- One half of the handrail round a vacuum glass lifter. The crew steers the load by it, and it also carries the vacuum (−80 kPa) for two of the pads.
- Datum: lifter centre, x right, y to the rear, all in one level plane.
- Rear end: butts on a 3 mm thick divider at x 0, y 388, entering along x. The divider has a 16 mm spigot.
- Front end: closed airtight by a welded plug with a 16 mm spigot, 6 mm long, and a 3 mm thick head.
- Supports: 19 mm posts under the rail at (295, −242) and (303, 248).
- Three hose ports face inward, each with a 9.8 mm spigot: (368, −112), (368, 112) and (211, 351).
- The front of the lifter stays open to the operator.
- A box reaches x 326 on the side.
- The other half is its mirror image, ideally made from the same part.
- A push of 250 N anywhere. 600 pieces a year, outdoors.

A hand wants a bar of about 22 mm, and the vacuum wants a bore that a 16 mm spigot can enter. Tube of 22.2 mm with 3 mm walls gives both, with a 16.2 mm bore, and the wall is thick enough to weld ports to without burning through.

The rail is bent in one plane with three bends at a single 45 mm radius, so one former does them all. Since the ports lie on the mid-plane too, the same piece turned over makes the other side. It runs at x 368, leaving a 31 mm gap for fingers beside the box, and stops about 100 mm past the front post. A 250 N push on that end gives 25 N m / 770 mm³ = 32 MPa. Round the back, with 606 mm between the posts, it gives about 250 N × 606 mm / 4 = 38 N m, or 49 MPa, still low for S355. The 10 mm port holes go through the inner wall only.

CAD program (build123d, mm):

```python
"""Handrail half."""

from math import cos, radians, sin
from build123d import *

RAIL_D = 22.225
RAIL_WALL = 3
RAIL_BEND = 45
RAIL_X, RAIL_FRONT, RAIL_REAR, RAIL_BACK, RAIL_ANGLE, RAIL_LEG = 368, -160, 176, 388, 48, 210
RAIL_WAY = Vector(-cos(radians(RAIL_ANGLE)), sin(radians(RAIL_ANGLE)))
RAIL_IN = Vector(-RAIL_WAY.Y, RAIL_WAY.X)
RAIL_PLUG_HEAD = 3
RAIL_PATH = [Vector(RAIL_X, RAIL_FRONT) + Vector(RAIL_WAY.X, -RAIL_WAY.Y) * RAIL_LEG, Vector(RAIL_X, RAIL_FRONT), Vector(RAIL_X, RAIL_REAR),
             Vector(RAIL_X, RAIL_REAR) + RAIL_WAY * ((RAIL_BACK - RAIL_REAR) / RAIL_WAY.Y), Vector(RAIL_PLUG_HEAD / 2, RAIL_BACK)]
PORT_Y, FEED_ALONG, PORT_HOLE = 112, 235, 10
RAIL_PORTS = [(Vector(RAIL_X, -PORT_Y), Vector(-1, 0)), (Vector(RAIL_X, PORT_Y), Vector(-1, 0)), (RAIL_PATH[2] + RAIL_WAY * FEED_ALONG, RAIL_IN)]
SUB, MIN_Z = Mode.SUBTRACT, (Align.CENTER, Align.CENTER, Align.MIN)


def drum(d, z0, z1, mode=Mode.ADD):
    """A cylinder along z at the current locations."""
    with Locations((0, 0, z0)):
        Cylinder(d / 2, z1 - z0, align=MIN_Z, mode=mode)


def facing(at, way, x_dir=None):
    """A place whose z points that way."""
    return Location(Plane(origin=tuple(at), x_dir=x_dir and tuple(x_dir), z_dir=tuple(way)))


with BuildPart() as rail:
    with BuildLine() as path:
        FilletPolyline(*RAIL_PATH, radius=RAIL_BEND)
    with BuildSketch(Plane(origin=RAIL_PATH[0], z_dir=RAIL_PATH[1] - RAIL_PATH[0])):
        Circle(RAIL_D / 2)
        Circle(RAIL_D / 2 - RAIL_WALL, mode=SUB)
    sweep(path=path.line)
    with Locations(*[facing(at, way) for at, way in RAIL_PORTS]):
        drum(PORT_HOLE, 0, RAIL_D, SUB)

result = rail.part
```
